The arms of our quadcopter's frame are open at the top at each end. I want a flat piece that ties two arm tops together and gives the canopy a level seat. There are two on each aircraft, so 40 a year.

From the centre of the aircraft, y toward the end in question and z = 0 on the arm tops:

- Arms: 16 mm wide, at 45 degrees, with an M3 insert in each at x = ±60.9, y = 35.9. Their outer ends have corners at (±72.2, 35.9) and (±60.9, 47.2).
- Canopy: its foot rests on top and is held by the same two screws. Its edge curves from (±72.2, 35.9) out to y = 58 in the middle.
- A cooling fan stands between the arms and reaches y = 40.5 and z = 0.5. It needs free air.
- The M3 x 12 screws pass 4 mm of canopy first and need 5 mm of insert.

A flat plate does this, printed in PETG lying down and solid, so its layers run along the pull between the arms.

The screws set the thickness. Of 12 mm, 4 go through the canopy and 5 must reach the insert, which leaves 3 at most. I take 2.6 mm, for 5.4 in the insert.

The outer edge follows the canopy's, so the two end flush. At each side the plate widens to cover the arm's top round a 3.4 mm screw hole at x = ±60.9, y = 35.9.

Between the arms it narrows to a strip with its inner edge at y = 50.5, about 7.5 mm wide in the middle. That keeps it 10 mm clear of the cooling fan and leaves the space above the deck open.

The model, in CadQuery:

```python
"""Brace. Ties two arms together at the top, and carries one foot of the canopy."""

import math
import cadquery as cq

FAN_X, FAN_Y = 109, 84
ARM_ANGLE = 45
CORNERS = {"rear left": (-1, -1), "rear right": (1, -1), "front right": (1, 1), "front left": (-1, 1)}
M3_CLEAR = 3.4
ARM_T = 16
ARM_SEAM = 60
ARM_BACK = 77
OPENING_X = 41
CANOPY_SCREW = 68  # along the arm
DOME_A = 81
DOME_B = 58
DOME_N = 2.7
BRACE_T, BRACE_INNER = 2.6, 50.5
ARMS = [cq.Location((x * FAN_X, y * FAN_Y, 0), (0, 0, math.degrees(math.atan2(-y * math.sin(math.radians(ARM_ANGLE)), -x * math.cos(math.radians(ARM_ANGLE)))))) for x, y in CORNERS.values()]


def on_arm(along, across):
    """A point of the front right arm, in plan."""
    p = (ARMS[2] * cq.Location((along, across, 0))).toTuple()[0]
    return p[0], p[1]


def rim_y(x):
    """The front edge of the canopy."""
    return DOME_B * (1 - (abs(x) / DOME_A) ** DOME_N) ** (1 / DOME_N)


ARM_TIP = on_arm(ARM_SEAM, ARM_T / 2)
BACK_OUT, BACK_IN = on_arm(ARM_BACK, ARM_T / 2), on_arm(ARM_BACK, -ARM_T / 2)
RIM_POINTS = [(-ARM_TIP[0], ARM_TIP[1]), *((x, rim_y(x)) for x in range(-60, 61, 15)), ARM_TIP]
BRACE_EDGE = [BACK_OUT, BACK_IN, (BACK_IN[0] - 2, BRACE_INNER - 4), (OPENING_X, BRACE_INNER)]
CANOPY_HOLES = [(x * on_arm(CANOPY_SCREW, 0)[0], y * on_arm(CANOPY_SCREW, 0)[1]) for x, y in CORNERS.values()]


def flipped(points, x=1, y=1):
    return [(x * p[0], y * p[1]) for p in points]


brace = (
    cq.Workplane("XY")
    .spline(RIM_POINTS)
    .polyline([*BRACE_EDGE, *flipped(BRACE_EDGE, x=-1)[::-1]], includeCurrent=True)
    .close()
    .pushPoints(CANOPY_HOLES[2:])
    .circle(M3_CLEAR / 2)
    .extrude(BRACE_T)
)

result = brace
```
